Inside a robot's shoulder, this shaft takes torque from a belt pulley and drives four planet gears. Measure from the front side plate's inner face, forwards positive. Two 688 bearings (8 mm bore, 5 mm wide) lie at 0 to 5 and −53.3 to −48.3 mm; a 608 in the arm runs on the shaft at −43.65 to −36.65, with a loose spacer behind it. The planets have 17 teeth of module 1, centred 15 mm from the axis, at −28.75 to −7.95. Between them and the front plate the shaft passes a 13 mm opening, entering from behind. The pulley has an 8 mm bore, its belt runs at +16.85, and two M5 set screws at 90° press at +28.6; its hub ends at +34.85. The shaft carries 3.8 N m at about 24 rpm, and the belt loads it sideways with about 100 N. We build ten a year.

The planets fix the gear: 2 × 15 − 17 = 13 teeth. At that size a separate gear would leave little metal round an 8 mm bore, so teeth and shaft are one piece of 42CrMo4, turned and then hobbed.

- **Gear:** 15 mm across and 20 mm long. Necks of 10.4 mm on both sides let the hob run out and give shoulders for the bearings.
- **Journals:** 8.005 mm in front, pressed into its bearing; 7.99 mm behind, so the arm's bearing and the rear plate slide on.
- **Nose:** 7.98 mm for the pulley, with two flats at 90°, 3.3 mm from the axis. Its end has a centre hole for the tailstock.

Even the 6.6 mm circle inside the flats sees only 3,800 / 56 = 68 MPa in torsion. The belt, 14.35 mm from the bearing's middle, bends the shaft to 1,435 / 50 = 29 MPa.

CAD program (FreeCAD, mm):

```python
"""Shoulder shaft. The large pulley turns it, and its teeth are the sun of the reducer in the arm's root.

Z points forwards from midway between the side plates: the front plate's inner face is at z = 24.15.
"""

import math
import FreeCAD as App
import Part
from FreeCAD import Vector

PLATE = 6.35
F608_FLANGE = (25, 1.5)
EDGE = 0.3
K5 = 0.005
G6 = 0.01
MODULE = 1
BACKLASH = 0.02
CHEEK_GAP = 48.3
CHEEK_IN = CHEEK_GAP / 2
CHEEK_OUT = CHEEK_IN + PLATE
SHOULDER_SHAFT_END, SHOULDER_FLAT = 75, 3.3
ROOT_SUN_TEETH = 13
ROOT_GEAR_Z = (-5, 16.5)
UPPER_T = 46
UPPER_BACK = -UPPER_T / 2
UPPER_PART = UPPER_BACK + 5  # the rear covers meet the arm here
Z_AXIS = Vector(0, 0, 1)


def polar(r, angle):
    return Vector(r * math.cos(math.radians(angle)), r * math.sin(math.radians(angle)), 0)


def contour(steps):
    """(r, z) along a turned outside, from steps (d, z0, z1) in rising z; the outer corners are broken."""
    points = []
    for k, (d, z0, z1) in enumerate(steps):
        r, (below, above) = d / 2, [steps[j][0] / 2 if 0 <= j < len(steps) else 0 for j in (k - 1, k + 1)]
        points += [(max(r - EDGE, below), z0), (r, z0 + EDGE)] if below < r else [(r, z0)]
        points += [(r, z1 - EDGE), (max(r - EDGE, above), z1)] if above < r else [(r, z1)]
    return list(dict.fromkeys(points))


def turned(steps):
    """The half section of a turned piece, to be revolved about Z."""
    z0, z1 = steps[0][1], steps[-1][2]
    points = [Vector(r, 0, z) for r, z in contour(steps) + [(0, z1), (0, z0)]]
    return Part.Face(Part.makePolygon(points + points[:1]))


def gear(teeth, addendum=1, dedendum=1.25, thinner=BACKLASH):
    """A 20 degree involute wheel with a tooth on +x."""
    pitch, angle = MODULE * teeth / 2, math.radians(20)
    base, root, tip = pitch * math.cos(angle), pitch - dedendum * MODULE, pitch + addendum * MODULE
    involute = lambda a: math.tan(a) - a
    half = lambda r: math.degrees((math.pi * MODULE / 2 - thinner) / (2 * pitch) + involute(angle) - involute(math.acos(min(base / r, 1))))
    radii = [max(base, root) + (tip - max(base, root)) * k / 4 for k in range(5)]
    edges = []
    for k in range(teeth):
        middle, step = 360 * k / teeth, 360 / teeth
        for side in (-1, 1):
            flank = Part.BSplineCurve()
            flank.interpolate([polar(r, middle + side * half(r)) for r in radii])
            edges.append(flank.toShape())
            if root < base:
                edges.append(Part.LineSegment(polar(root, middle + side * half(base)), polar(base, middle + side * half(base))).toShape())
        edges.append(Part.Arc(*[polar(tip, middle + side * half(tip)) for side in (-1, 0, 1)]).toShape())
        edges.append(Part.Arc(polar(root, middle + half(root)), polar(root, middle + step / 2), polar(root, middle + step - half(root))).toShape())
    return Part.Face(Part.Wire(Part.sortEdges(edges)[0]))


ROOT_BEARING_Z = UPPER_PART - F608_FLANGE[1]
SUN_NECK = 10.4  # bears on a 688's inner ring, and clears the hob
ROOT_SUN_Z = (ROOT_GEAR_Z[0] + 1, ROOT_GEAR_Z[1] - 0.5)
SHOULDER_SHAFT = [(8 - G6, -CHEEK_IN - 5.5, ROOT_BEARING_Z + 7), (SUN_NECK, ROOT_BEARING_Z + 7, ROOT_SUN_Z[0]), (MODULE * (ROOT_SUN_TEETH + 2), *ROOT_SUN_Z),
                  (SUN_NECK, ROOT_SUN_Z[1], CHEEK_IN), (8 + K5, CHEEK_IN, CHEEK_OUT), (7.98, CHEEK_OUT, SHOULDER_SHAFT_END)]
CENTRE_HOLE = 2
SHOULDER_FLAT_Z = (48, 57.6)


def flat(r, zs, angle=0):
    box = Part.makeBox(4, 10, zs[1] - zs[0], Vector(r, -5, zs[0]))
    return box.rotated(Vector(), Z_AXIS, angle)


def centre_hole(z, into):
    """For the tailstock."""
    return Part.makeCone(CENTRE_HOLE / 2, 0, CENTRE_HOLE / 2 / math.tan(math.radians(30)), Vector(0, 0, z), Vector(0, 0, into))


def sun_teeth(teeth, zs):
    """The gaps between the teeth."""
    height = zs[1] - zs[0]
    wheel = gear(teeth, 1.1).extrude(Vector(0, 0, height))
    gaps = Part.makeCylinder(MODULE * teeth, height).cut(wheel)
    return gaps.translated(Vector(0, 0, zs[0]))


# Turned by half a tooth, so that the seam falls in a gap and no tooth is split
shaft = turned(SHOULDER_SHAFT).revolve(Vector(), Z_AXIS, 360).rotated(Vector(), Z_AXIS, 180 / ROOT_SUN_TEETH)
shaft = shaft.cut(sun_teeth(ROOT_SUN_TEETH, ROOT_SUN_Z))
shaft = shaft.cut(centre_hole(SHOULDER_SHAFT_END, -1))
for angle in (180, 270):
    shaft = shaft.cut(flat(SHOULDER_FLAT, SHOULDER_FLAT_Z, angle))

result = shaft
Part.show(result)
```
